Low in the cabin wall of an air shower, a removable cover closes the blower's bay and holds the return air filter. Positions are from the middle of the bay's window.

- Window 800 wide, 440 high. Foam tape 10 wide lies round its edge and seals at 6.8 thick.
- Eight M5 standoffs, on a rectangle 830 × 470 (corners and mid-sides), end 6.8 in front of the wall.
- Filter panel 560 × 360, centred 20 below the middle. It drops in from the cabin into a tray welded behind the cover.
- Grille over the filter, same centre, held by four M5 screws at 604 × 350 into standoffs that need a 7.1 hole.
- Next panel begins 260 above the middle; the floor lies 263 below.
- People brush past it, and it is wiped daily with 70 % isopropanol. No sharp edges toward the cabin.
- Make 400 a year.

A shallow tray suits this better than a flat plate: its folded rim stiffens the edge and hides the tape. The tray is 860 × 500 mm, which leaves 15 mm outside the screw rows and about 10 mm to the panel above.

The sheet is 1.5 mm 304 stainless, laser cut, folded, welded at the corners and polished. Its back rests on the standoffs, 6.8 mm from the wall, so the screws clamp metal to metal and the tape is always squeezed alike. The rim is 7.8 mm deep overall and so ends 0.5 mm short of the wall; a deeper one could touch first and hold the cover off its standoffs.

The filter opening is 562 × 362 mm, 1 mm clear all round, and sits 20 mm below the middle. Four 7.1 mm holes beside it take the grille's pressed-in standoffs.

Folding needs a relief 3.75 mm square in each corner of the tray. Left open, it would miss the need for no sharp edges: its cut edges can catch a hand or a cloth. So the four corners are welded shut and ground to a radius of 3 mm, ahead of polishing. The folds have the same radius outside, and the corners run into them without a ridge. Inside, the weld fills each corner to a radius of 1.5 mm, so that grinding leaves the full thickness of the sheet.

CAD program (build123d, mm):

```python
"""Fan cover."""

from build123d import *

DOORWAY_W = 800
SKIN = 1.2
PANEL = 1.5
BRACKET = 3
INNER_X = DOORWAY_W / 2
WINDOW_L, COVER_LAP = 800, 30  # service openings
FAN_WINDOW = (185, 625)
CHAMBER_WINDOW = (695, 1935)
STANDOFF_D, STANDOFF_L, COVER_RIM = 7.1, 8, 7.8  # the covers' screws clamp on standoffs
TAPE_GAP = STANDOFF_L - SKIN
COVER_X = INNER_X - TAPE_GAP - PANEL
GRILLE_Z = 385
GRILLE_PITCH = (604, 350)
PREFILTER_L = 560
PREFILTER_H = 360
CLEAR = {3: 3.2, 3.5: 4, 4: 4.5, 4.8: 5.5, 5: 5.5, 6: 6.6, 8: 8.2}
RIGHT = (1, 0, 0)
LEFT = (-1, 0, 0)
UP = (0, 0, 1)
DOWN = (0, 0, -1)
ON = (Align.CENTER, Align.CENTER, Align.MIN)
UNDER = (Align.CENTER, Align.CENTER, Align.MAX)


def at(x, y, z, way=UP, across=None):
    """A place whose z points along way; on a wall its y is up."""
    return Location(Plane((x, y, z), across or (RIGHT if way in (UP, DOWN) else Vector(UP).cross(Vector(way))), way))


def behind(spots, grip):
    """Where the nuts of these screws sit."""
    return [s * Location((0, 0, -grip), (180, 0, 0)) for s in spots]


def border(seat, w, h, across, high):
    """Places evenly spaced round a rectangle."""
    return [seat * Pos(w * (i / (across - 1) - 0.5), h * (j / (high - 1) - 0.5))
            for i in range(across) for j in range(high) if i in (0, across - 1) or j in (0, high - 1)]


def span(window):
    return window[1] - window[0]


def middle(window):
    return (window[0] + window[1]) / 2


FAN_COVER, NOZZLE_PANEL = (at(COVER_X, 0, middle(w), LEFT) for w in (FAN_WINDOW, CHAMBER_WINDOW))
GRILLE = at(COVER_X + PANEL - STANDOFF_L - SKIN, 0, GRILLE_Z, RIGHT)
FAN_COVER_SCREWS = border(FAN_COVER, WINDOW_L + COVER_LAP, span(FAN_WINDOW) + COVER_LAP, 3, 3)
GRILLE_SCREWS = behind(border(GRILLE, *GRILLE_PITCH, 2, 2), 0)


def rounded_block(w, l, h, r):
    """Stands on z = 0, with all its edges rounded but the top ones."""
    with BuildPart() as block:
        Box(w, l, h, align=ON)
        levels = block.edges().group_by(Axis.Z)
        fillet(levels[0] + levels[1], r)
    return block.part


def holes(seat, spots, d, depth=8):
    """Cuts the piece in hand, which sits at seat, along the fasteners at spots."""
    with Locations(*[seat.inverse() * s * Pos(0, 0, 2) for s in spots]):
        Cylinder(d / 2, depth + 2, align=UNDER, mode=Mode.SUBTRACT)


def opening(seat, spot, w, h):
    with Locations(seat.inverse() * spot):
        Box(w, h, 4 * BRACKET, mode=Mode.SUBTRACT)


def welded_pan(w, l, h, t):
    """Sheet on z = 0 with four walls folded up. Its corners are welded shut, and ground as round as the folds."""
    with BuildPart() as tray:
        add(rounded_block(w, l, h, 2 * t))
        with Locations((0, 0, t)):
            add(rounded_block(w - 2 * t, l - 2 * t, h, t), mode=Mode.SUBTRACT)
    return tray.part


def cover(seat, window, screws):
    """A shallow tray with its outer face on z = 0."""
    with BuildPart() as sheet:
        mirror(welded_pan(WINDOW_L + 2 * COVER_LAP, span(window) + 2 * COVER_LAP, COVER_RIM, PANEL), Plane.XY)
        holes(seat, screws, CLEAR[5])
    return sheet.part


with BuildPart() as sheet:
    add(cover(FAN_COVER, FAN_WINDOW, FAN_COVER_SCREWS))
    opening(FAN_COVER, at(COVER_X, 0, GRILLE_Z, LEFT), PREFILTER_L + 2, PREFILTER_H + 2)
    holes(FAN_COVER, GRILLE_SCREWS, STANDOFF_D, 16)

result = sheet.part
```
